The brush deck of a robot vacuum rocks on two trunnions lying in open saddles. Each needs a cap to keep it there; that makes 120,000 caps a year.

Take the saddle's top as z 0 and the screw's axis as the origin. The trunnion is 5 mm thick, its axis lies at z 0, 9 mm ahead of the screw, and it runs sideways. The saddle is two plates, 10 mm long fore and aft, centred on the trunnion; sideways they span from 4.7 mm inboard to 3.9 mm outboard. The screw boss is 6.6 mm across, also ends at z 0, and takes a 2.9 mm thread-forming screw.

The deck's moving face is 5 mm inboard of the screw, and a wheel housing is 8 mm outboard. The deck turns through 7° all day, in dust. If its roller jams, assume 15 N upward on one trunnion.

One screw beside the trunnion is all there is, so the cap works as a short lever. Upward, 15 N at 9 mm gives 135 N mm at the screw. Across the hole, 6 mm of width and 4.2 mm of thickness remain: 135 / 17.6 = 7.7 MPa. Glass-filled nylon holds that without creeping loose, and it makes a fair bearing for a slow, dry trunnion.

The cap is a block 9.2 mm wide and 18.5 mm long. The width leaves 0.4 mm to the moving deck. At the front it reaches 5 mm past the trunnion's axis and rests on the full length of the saddle plates, so tightening the screw can't pinch the trunnion. Behind the screw it runs on 4.5 mm to cover the boss, which is the heel that the lever works against.

A half-round groove of 5.25 mm across the underside completes the bearing with 0.25 mm of play, and leaves 1.6 mm above it. The part is moulded with its parting at the seat, so the groove needs no slide.

CAD program (OpenSCAD, mm):

```openscad
// Pivot cap.

$fn = 96;

DRAFT = 0.6;
CLEAR = 3.2;
DECK_PIVOT_Y = 28;
TRUNNION_D = 5;
PIVOT_SCREW = [85.5, 37];
CAP_W = 9.2;
CAP_T = 4.2;
eps = 0.01;

// Rounded block whose sides lean inwards by the draft as it rises
module block(x0, x1, y0, y1, height, r, draft = DRAFT) {
    hull()
        for (x = [x0 + r, x1 - r], y = [y0 + r, y1 - r])
            translate([x, y, 0])
                cylinder(h = height, r1 = r, r2 = r - height * tan(draft));
}

y = PIVOT_SCREW[1];

difference() {
    block(-CAP_W / 2, CAP_W / 2, DECK_PIVOT_Y - y - 5, 4.5, CAP_T, 2);

    // Trunnion saddle
    translate([0, DECK_PIVOT_Y - y, 0])
        rotate([90, 0, 90])
            cylinder(h = 10, d = TRUNNION_D + 0.25, center = true);

    // Screw hole
    translate([0, 0, -eps])
        cylinder(h = CAP_T + 2 * eps, d = CLEAR);
}
```
